A small drone camera, 19 mm wide, hangs between two upright knurled posts, and one of these pieces on each post must hold it, giving 6,000 a year in left and right positions. The posts are 5 mm across, 20 mm long between two decks, and stand 15 mm either side of the camera's centre plane; the camera's M2 side screws, with heads up to 3.8 mm across, lie 11 mm behind the post axes. Users set the tilt by hand and raise the camera about 2 mm as it tilts, after which it must stay put under motor vibration.

The piece has to grip, yet still move by hand, which suits a soft TPU sleeve. Its bore is 4.8 mm at the waist, 0.2 mm under the post, with a 1.35 mm wall. The grip is still to be tested.

At 10 mm tall it can slide 5 mm up or down from mid-height. A 2.3 mm cheek runs back from the sleeve with its inner face 5.5 mm from the post axis, so a pair stands 2 × (15 − 5.5) = 19 mm apart. The pivot hole is 2.3 mm. A 4.4 mm recess in a raised boss takes the screw head and leaves a 1.2 mm floor.

Six thousand a year justify an injection mould. The shape is symmetric about its middle plane, so one cavity serves both sides, with one piece turned over. The mould parts on that plane, with 0.5° of draft each way, and a side core forms the pivot hole and recess.

CAD program (CadQuery, mm):

```python
"""Camera bracket: origin on the post's axis at the sleeve's mid-height, cheek running back toward +x.
Symmetric about its middle plane, so the same piece turned over serves the other post."""

import math
import cadquery as cq

POST_Y = 15
LEAD_IN = 0.3
CAMERA_W = 19  # the standard micro camera; with its screws up to 7 from its back it tilts 0 to 45 degrees, the brackets rising up to 1.8
SLEEVE_D, BRACKET_H = 7.5, 10
SLEEVE_BORE = 4.8  # at its waist, drafted to both ends; it is meant to grip the post's knurl and slide at about 25 N, still to be tested
CHEEK_IN = POST_Y - CAMERA_W / 2
CHEEK_T, CHEEK_START, CHEEK_L, CHEEK_ROOT_R, CHEEK_EDGE_R = 2.3, 6, 16, 2, 0.5
PIVOT_X, PIVOT_D, BOSS_D, BOSS_H, RECESS_D, RECESS_FLOOR = 11, 2.3, 6.2, 0.6, 4.4, 1.2  # for the camera's M2 screws
PIVOT_PLANE = cq.Workplane("ZX", origin=(PIVOT_X, -CHEEK_IN, 0))  # on the cheek's inner face
DRAFT = 0.5


def polar(radius, angle):
    return radius * math.cos(math.radians(angle)), radius * math.sin(math.radians(angle))


def round_corners(sketch, corners):
    """Rounds the vertex nearest to each (x, y, radius) of the sketch."""
    for x, y, radius in corners:
        if radius:
            sketch.reset().vertices(cq.selectors.NearestToPointSelector((x, y, 0))).fillet(radius)
    return sketch.reset()


cheek_out = CHEEK_IN - CHEEK_T
ramp_angle = math.atan2(-CHEEK_IN, CHEEK_START) - math.acos(SLEEVE_D / 2 / math.hypot(CHEEK_START, CHEEK_IN))
ramp = polar(SLEEVE_D / 2, math.degrees(ramp_angle))
root = (math.sqrt((SLEEVE_D / 2) ** 2 - cheek_out ** 2), -cheek_out)
outline = (
    cq.Sketch()
    .segment(ramp, (CHEEK_START, -CHEEK_IN))
    .segment((CHEEK_START, -CHEEK_IN), (CHEEK_L, -CHEEK_IN))
    .segment((CHEEK_L, -CHEEK_IN), (CHEEK_L, -cheek_out))
    .segment((CHEEK_L, -cheek_out), root)
    .arc(root, (0.0, SLEEVE_D / 2), ramp)
    .assemble()
)
outline = round_corners(outline, [(*root, CHEEK_ROOT_R), (CHEEK_START, -CHEEK_IN, CHEEK_START), (CHEEK_L, -CHEEK_IN, CHEEK_EDGE_R), (CHEEK_L, -cheek_out, CHEEK_EDGE_R)])

bore_end_r = SLEEVE_BORE / 2 + BRACKET_H / 2 * math.tan(math.radians(DRAFT))
bore = cq.Workplane(obj=cq.Solid.makeCone(SLEEVE_BORE / 2, bore_end_r, BRACKET_H / 2))
bore_rim = cq.selectors.BoxSelector(
    (-3, -3, BRACKET_H / 2 - 0.1), (3, 3, BRACKET_H / 2 + 0.1), boundingbox=True
)

bracket = (
    cq.Workplane("XY")
    .placeSketch(outline)
    .extrude(BRACKET_H / 2, taper=DRAFT)
    .cut(bore)
    .edges(bore_rim)
    .chamfer(LEAD_IN)
    .mirror("XY", union=True)
)
boss = (
    PIVOT_PLANE.workplane(offset=RECESS_FLOOR)
    .circle(BOSS_D / 2)
    .extrude(CHEEK_T + BOSS_H - RECESS_FLOOR)
)
bracket = (
    bracket.union(boss)
    .copyWorkplane(PIVOT_PLANE.workplane(offset=CHEEK_T + BOSS_H))
    .pushPoints([(0, 0)])
    .cboreHole(PIVOT_D, RECESS_D, CHEEK_T + BOSS_H - RECESS_FLOOR)
)

result = bracket
```
